Two angular-contact bearings carry a polishing spindle that turns at 3,000 rpm. They stand apart in one bore, and this ring keeps their outer rings at the right distance.

Requirements:
- housing bore 35 mm; the ring is put in by hand between the bearings;
- gap between the bearings' facing sides: 16 mm;
- outer rings 35 mm outside, with flat faces reaching in to about 23 mm;
- a second ring, 21 mm in diameter, turns inside this one and separates the inner rings;
- the bearings' light preload is ground into them, so the two rings must be equally long to within a few thousandths of a millimetre;
- a screwed cap clamps the whole stack endways;
- sealed space, no dust or coolant;
- 200 a year.

Any difference in length between this ring and the turning one changes the preload directly, so the end faces matter and the diameters do not. The length is 16 ±0.004 mm. Both faces are ground side by side with those of its partner, and the two stay together as a pair. Grinding them in one set-up makes them alike more surely than measuring and sorting.

The outside is 34.9 mm, loose enough to slide into the 35 mm bore without tilting a bearing. The 30 mm inside leaves 4.5 mm all round to the turning ring. The wall of 2.45 mm bears only on the outer rings and gives 250 mm² to carry the cap's clamping force.

It is turned from C45 bar, blackened, and has no other features.

The part in CadQuery (millimetres):

```python
"""Outer spacer."""

import cadquery as cq

SPINDLE_BEARING = (17, 35, 10)
HOUSING_H = 40
HOUSING_LIP = 4
SPINDLE_SPACER_L = HOUSING_H - HOUSING_LIP - 2 * SPINDLE_BEARING[2]
OUTER_SPACER = (30, 34.9)


def sleeve(bore, outside, length):
    return cq.Workplane("XY").circle(outside / 2).circle(bore / 2).extrude(length)


result = sleeve(*OUTER_SPACER, SPINDLE_SPACER_L)
```
